Front half of the robot's motor box, 50,000 a year, indoor play. Datum: middle of the box's lower end; x across, y back, z up, in mm.

Front face y=-15. The back shell (50×90, corners R2.5) meets it at y=10.5. Its six hooks, 5 wide, catch at y=8.3: x=25 z=28/72; x=-25 z=28/62; bottom x=0; top x=15. Two 2.2 tapping screws enter at y=-2.7, x=-7.65, z=48/78. A 9.5 shaft, which already lies in the back shell, enters from behind and turns at y=0, z=15; two tongues of the back shell, 9.5 wide, close in behind it. A gear plate's edge (x=19.2–21, up to z=39.8) needs backing at y=-8.4. Keep the motor (front y=-8.05, x=15.8, z=41.5–66.5) and switch board (face y=5.7, x=10.2/20.2, z=85.2) from moving forward.

Toy pieces have 8.0 holes and 7.9×5 pegs. Pegs: sides y=0, z=35/55; ends x=±10, y=0. Sockets: x=±20, z=5/25/45/65/85; x=0, z=25/65. A label covers x=±13.75, z=36–85, with a 9.4 hole round the socket at z=65. The top takes 50 N.

Pegs, sockets, bearings and hook windows all have to sit in one thin shell, so I mould it in ABS with four slides, one for each side and each end. The front is 1.5 thick and the sides 1.4.

The pegs are hollow. They slide at 7.9 and grip by three ribs at 8.08, 1% of strain in an 8.0 hole. The 50 N leaves through the four side pegs, 25 N each if the two on one side take it all.

The shaft runs in 9.7 slots open to the back, so this shell goes on last, over the shaft and its gears, and the back shell's tongues close the slots. Cheeks inside lengthen each bearing to 3.3 above and below the shaft; in front of it the side wall bears alone, 1.5 thick there. The sockets' bosses reach y = -8.5 and back the gear plate. A rib ends 0.1 short of the motor, and two crossed posts end 0.1 short of the board.

Hook windows are 5.6 × 1.7. The screws bite in bosses with 1.75 pilots. The gate sits in a well 4 across and 0.6 deep at z = 45, so the label hides it.

CAD program (FreeCAD, mm):

```python
"""Front shell."""

import math
import FreeCAD as App
import Part
from FreeCAD import Vector

PITCH = 10
HALF = PITCH / 2
HOLE = 8
MOUTH_DEPTH = 0.8
SOCKET_DEPTH = 5.3
GRIP = 0.08  # interference of a push fit, the 1% of strain that ABS bears for good
PEG, PEG_LENGTH, PEG_BORE = 7.9, 5, 5.4
PEG_RIBS, PEG_RIB = 3, 2  # a peg grips by these alone, and goes in and out by hand
LEAD = 0.3  # lead-in chamfer
DRAFT = 0.5
SLOPE = math.tan(math.radians(DRAFT))
FIT_SLOPE = math.tan(math.radians(0.75))
PLAY = 0.2  # running clearance
BLEND, RIB_BLEND = 0.7, 0.3  # half a wall in the shell's inside corners, a quarter at ribs and bosses
GATE_SINK = 0.6  # a gate on a face that seats or runs lies this deep, so that its vestige stays under that face
CUBE = 20
BOX_WIDTH, BOX_DEPTH, BOX_HEIGHT = 50, 30, 90
BOX_CORNER, BOX_EDGE = 2.5, 1
BOX_WALL, BOX_SKIN = 1.4, 1.5  # side walls; front and back
FRONT, BACK = -BOX_DEPTH / 2, BOX_DEPTH / 2
FLOOR, CEILING = FRONT + BOX_SKIN, BACK - BOX_SKIN
SEAM = 10.5
RIB = 1.2
GAP = 0.1  # between mouldings that don't move
FRONT_SOCKETS = [(x, HALF + 2 * PITCH * k) for x in (-2 * PITCH, 2 * PITCH) for k in range(5)]
CENTRE_SOCKETS = [(0, 25), (0, 65)]
SOCKET_STEP, SOCKET_STEP_DEPTH, SOCKET_VENT = 4.6, 1.2, 2.4
SOCKET_BOSS = 10.2
SIDE_PEGS = (35, 55)
LABEL_FIELDS, LABEL_DEPTH = [(-14.5, 14.5, 66, 85, 2), (-15, 0, 50, 59, 0)], 0.3  # x, x, z, z, corner; sunk under the label, and 0.75 to 1.25 past its sides
GATE_WELL = 4  # in the middle of the front, under the label
CATCH_WIDTH = 5
CATCH_FACE = 8.3
CATCH_RAMP = 1.3
SIDE_CATCHES = {1: (28, 72), -1: (28, 62)}  # on the motor's side the upper one stands above the can
CATCHES = [((way * BOX_WIDTH / 2, 0, z), (way, 0, 0)) for way, heights in SIDE_CATCHES.items() for z in heights]
CATCHES += [((0, 0, 0), (0, 0, -1)), ((15, 0, BOX_HEIGHT), (0, 0, 1))]
SCREW_PILOT = 1.7
SCREW_BOSS = 4.8
BAY_X, BAY_FLOOR = -7.65, -1.5
BAY_UNDER = BAY_FLOOR - RIB
BAY_SCREWS = (48, 78)
MOTOR_D = 20.1
MOTOR_BODY = 25
MOTOR_X, MOTOR_Y, MOTOR_FACE = 15.8, 2, 41.5
MOTOR_END = MOTOR_FACE + MOTOR_BODY
FLARE = 0.5
PLATE = 1.8
OUTER_PLATE_FACE = 19.2
OUTPUT_JOURNAL = 9.5
OUTPUT_AT = (0, 15)
SWITCH_H = 6
SWITCH_X, SWITCH_Z = 15.2, 82.4
BOARD = 1.6
BOARD_TOP = CEILING - PLAY - SWITCH_H
BOARD_POST, BOARD_POST_WEB = 3.6, 1.3  # a cross-shaped post stands in front of the board at each end of the switch
BOARD_POST_X, BOARD_POST_Y = 5, -2.8
LEFT, RIGHT = 1, -1
SIDES = (LEFT, RIGHT)


def facing(origin, direction):
    """A placement at origin whose z is direction, along the box's x or z."""
    z_dir = Vector(*direction)
    x_dir = Vector(z_dir.z, 0, z_dir.x)
    return App.Placement(Vector(*origin), App.Rotation(x_dir, z_dir.cross(x_dir), z_dir, "ZXY"))


def turned(points):
    """A solid of revolution about Z from (radius, z) corners."""
    corners = [Vector(r, 0, z) for r, z in points]
    profile = Part.Face(Part.makePolygon(corners + corners[:1]))
    return profile.revolve(Vector(0, 0, 0), Vector(0, 0, 1), 360)


def outline(x0, x1, z0, z1, y, corner=0):
    """A rectangle across Y, with round corners if corner isn't 0."""
    def at(x, z):
        return Vector(x, y, z)

    if not corner:
        return Part.makePolygon([at(x0, z0), at(x1, z0), at(x1, z1), at(x0, z1), at(x0, z0)])
    a, b, c, d = x0 + corner, x1 - corner, z0 + corner, z1 - corner
    m = corner * math.sqrt(0.5)
    return Part.Wire([
        Part.LineSegment(at(a, z0), at(b, z0)).toShape(),
        Part.Arc(at(b, z0), at(b + m, c - m), at(x1, c)).toShape(),
        Part.LineSegment(at(x1, c), at(x1, d)).toShape(),
        Part.Arc(at(x1, d), at(b + m, d + m), at(b, z1)).toShape(),
        Part.LineSegment(at(b, z1), at(a, z1)).toShape(),
        Part.Arc(at(a, z1), at(a - m, d + m), at(x0, d)).toShape(),
        Part.LineSegment(at(x0, d), at(x0, c)).toShape(),
        Part.Arc(at(x0, c), at(a - m, c - m), at(a, z0)).toShape(),
    ])


def blended(room, radius=BLEND):
    """A core's room, open toward the seam, with every edge rounded but those of its mouth: the walls round it meet without a notch."""
    edges = [e for e in room.Edges if e.BoundBox.YMax < SEAM - 0.01
             and (e.BoundBox.YLength < 0.1 or not isinstance(e.Curve, Part.Line))]  # straight lines along the draft are smooth
    return room.makeFillet(radius, edges)


def tapered(diameter, depth):
    """Radius of a hole, or of the peg that fits it, at a depth from the face; both taper by the draft."""
    return diameter / 2 - FIT_SLOPE * (depth - MOUTH_DEPTH)


def peg_blank(diameter):
    """A plain peg along +Z to its led-in tip."""
    return turned([(0, 0), (tapered(diameter, 0), 0), (tapered(diameter, PEG_LENGTH - LEAD), PEG_LENGTH - LEAD),
                   (tapered(diameter, PEG_LENGTH) - LEAD, PEG_LENGTH), (0, PEG_LENGTH)])


def solid_peg():
    """A peg that slides in its hole, with the ribs that grip."""
    blade = Part.makeBox(HOLE, PEG_RIB, 2 * CUBE, Vector(0, -PEG_RIB / 2, -CUBE))
    blades = [blade.rotated(Vector(0, 0, 0), Vector(0, 0, 1), 360 / PEG_RIBS * k) for k in range(PEG_RIBS)]
    ribs = blades[0].multiFuse(blades[1:]).common(peg_blank(HOLE + GRIP))
    return ribs.fuse(peg_blank(PEG)).removeSplitter()


def peg():
    """The system's hollow peg along +Z."""
    return solid_peg().cut(Part.makeCone(PEG_BORE / 2, PEG_BORE / 2 + SLOPE * PEG_LENGTH, PEG_LENGTH))


def rib(x0, x1, z0, z1, root, tip, corner=0):
    """A rectangle of (x, z) drawn along Y from root to tip, narrowing by the draft."""
    x0, x1 = sorted((x0, x1))
    z0, z1 = sorted((z0, z1))
    inset = SLOPE * abs(tip - root)
    return Part.makeLoft([outline(x0, x1, z0, z1, root, corner),
                          outline(x0 + inset, x1 - inset, z0 + inset, z1 - inset, tip, corner - inset if corner else 0)],
                         True, True)


def post(x, z, diameter, root, tip):
    height = abs(tip - root)
    return Part.makeCone(diameter / 2, diameter / 2 - SLOPE * height, height, Vector(x, root, z), Vector(0, tip - root, 0))


def foot(shape, x, z, reach, y):
    """The edges round the foot of a post that stands at y."""
    return [e for e in shape.Edges
            if all(abs(v.X - x) < reach and abs(v.Z - z) < reach and abs(v.Y - y) < 0.01 for v in e.Vertexes)]


def catch_plane(at, outward):
    """A placement on the box's outside at a catch: its y is the box's and its z points out."""
    y_dir, z_dir = Vector(0, 1, 0), Vector(*outward)
    return App.Placement(Vector(*at), App.Rotation(y_dir.cross(z_dir), y_dir, z_dir, "ZXY"))


def shell_room(depth_to):
    x = BOX_WIDTH / 2 - BOX_WALL
    return rib(-x, x, BOX_WALL, BOX_HEIGHT - BOX_WALL, SEAM, depth_to, BOX_CORNER - BOX_WALL)


def board_post(x, z):
    """Two crossed ribs of the front shell. They back the switch board when the lever is pressed in, or the box lies on it."""
    ribs = [rib(x - wide / 2, x + wide / 2, z - high / 2, z + high / 2, FLOOR, BOARD_TOP - BOARD - GAP)
            for wide, high in ((BOARD_POST, BOARD_POST_WEB), (BOARD_POST_WEB, BOARD_POST))]
    return ribs[0].fuse(ribs[1]).removeSplitter()


side, socket_top, journal = BOX_WIDTH / 2, FRONT + SOCKET_DEPTH + RIB, (OUTPUT_JOURNAL + PLAY) / 2
cheek, step = OUTER_PLATE_FACE + PLATE + 2 * LEAD, FRONT + SOCKET_DEPTH + SOCKET_STEP_DEPTH

hollow = shell_room(FLOOR)
hollow = hollow.cut([post(x, z, SOCKET_BOSS + GAP, FLOOR, socket_top) for x, z in FRONT_SOCKETS])
hollow = hollow.cut([post(x, z, SOCKET_BOSS + GAP, FLOOR, step + RIB) for x, z in CENTRE_SOCKETS]).removeSplitter()

room = blended(hollow, RIB_BLEND).common(blended(shell_room(FLOOR))).removeSplitter()
for way in SIDES:  # cheeks that lengthen the bearings of the output shaft
    room = room.cut([rib(way * cheek, way * side, OUTPUT_AT[1] + up * (journal - GAP), OUTPUT_AT[1] + up * (journal + RIB), FLOOR, 2 * RIB)
                     for up in (1, -1)])
room = room.removeSplitter()

shell = Part.Face(outline(-side, side, 0, BOX_HEIGHT, SEAM, BOX_CORNER)).extrude(Vector(0, FRONT - SEAM, 0))
shell = shell.makeFillet(BOX_EDGE, [e for e in shell.Edges if e.CenterOfMass.y < FRONT + 0.01])
shell = shell.cut(room).removeSplitter()
shell = shell.fuse([post(BAY_X, z, SCREW_BOSS + PLAY, FLOOR, BAY_UNDER) for z in BAY_SCREWS]).removeSplitter()
shell = shell.makeFillet(RIB_BLEND, [e for z in BAY_SCREWS for e in foot(shell, BAY_X, z, SCREW_BOSS / 2 + PLAY, FLOOR)])
shell = shell.cut([post(BAY_X, z, SCREW_PILOT + GAP / 2, BAY_UNDER, FLOOR + RIB) for z in BAY_SCREWS])
shell = shell.fuse(post(0, BOX_HEIGHT / 2, GATE_WELL + 2 * RIB, FLOOR, FLOOR + GATE_SINK)).removeSplitter()
shell = shell.cut(post(0, BOX_HEIGHT / 2, GATE_WELL, FRONT, FRONT + GATE_SINK))
# a rib that keeps the motor in its cradles
shell = shell.fuse(rib(MOTOR_X - RIB / 2, MOTOR_X + RIB / 2, MOTOR_FACE + 2, MOTOR_END - 2,
                       FLOOR, MOTOR_Y - MOTOR_D / 2 - GAP)).removeSplitter()
for way, base in ((LEFT, socket_top), (RIGHT, FLOOR)):  # the left one stands on a socket's boss
    x, z = SWITCH_X + way * BOARD_POST_X, SWITCH_Z - BOARD_POST_Y
    shell = shell.fuse(board_post(x, z)).removeSplitter()
    shell = shell.makeFillet(RIB_BLEND, foot(shell, x, z, BOARD_POST / 2 + GAP, base))
shell = shell.cut([rib(x0, x1, z0, z1, FRONT, FRONT + LABEL_DEPTH, corner) for x0, x1, z0, z1, corner in LABEL_FIELDS])

socket = turned([(0, 0), (HOLE / 2 + PLAY, 0), (tapered(HOLE, PLAY), PLAY), (tapered(HOLE, SOCKET_DEPTH), SOCKET_DEPTH),
                 (0, SOCKET_DEPTH)])
inward = App.Rotation(Vector(1, 0, 0), -90)
shell = shell.cut([socket.transformed(App.Placement(Vector(x, FRONT, z), inward).toMatrix())
                   for x, z in FRONT_SOCKETS + CENTRE_SOCKETS])
shell = shell.cut([post(x, z, SOCKET_STEP, FRONT + SOCKET_DEPTH, step) for x, z in CENTRE_SOCKETS])
shell = shell.cut([post(x, z, SOCKET_VENT, step, step + RIB) for x, z in CENTRE_SOCKETS])

closed_peg = peg().fuse(Part.makeCylinder(PEG_BORE / 2 + LEAD, LEAD)).removeSplitter()
places = [facing((way * side, 0, z), (way, 0, 0)) for way in SIDES for z in SIDE_PEGS]
places += [facing((x, 0, z), (0, 0, way)) for x in (PITCH, -PITCH) for z, way in ((0, -1), (BOX_HEIGHT, 1))]
shell = shell.fuse([closed_peg.transformed(place.toMatrix()) for place in places]).removeSplitter()

for way in SIDES:  # bearings of the output shaft
    x, z = way * cheek, OUTPUT_AT[1]
    sides = Part.makePolygon([Vector(x, 0, z + journal), Vector(x, SEAM - 2 * FLARE, z + journal),
                              Vector(x, SEAM, z + journal + FLARE), Vector(x, SEAM, z - journal - FLARE),
                              Vector(x, SEAM - 2 * FLARE, z - journal), Vector(x, 0, z - journal)])
    end = Part.Arc(Vector(x, 0, z - journal), Vector(x, -journal, z), Vector(x, 0, z + journal)).toShape()
    bearing = Part.Face(Part.Wire(sides.Edges + [end]))
    shell = shell.cut(bearing.extrude(Vector(way * (side - cheek), 0, 0)))

width, height = CATCH_WIDTH + 3 * PLAY, CATCH_RAMP + 2 * PLAY
window = Part.makeBox(width, height, 2 * BOX_WALL,
                      Vector(-width / 2, CATCH_FACE - CATCH_RAMP / 2 - height / 2, -2 * BOX_WALL))
shell = shell.cut([window.transformed(catch_plane(*catch).toMatrix()) for catch in CATCHES])

result = shell.removeSplitter()
Part.show(result)
```
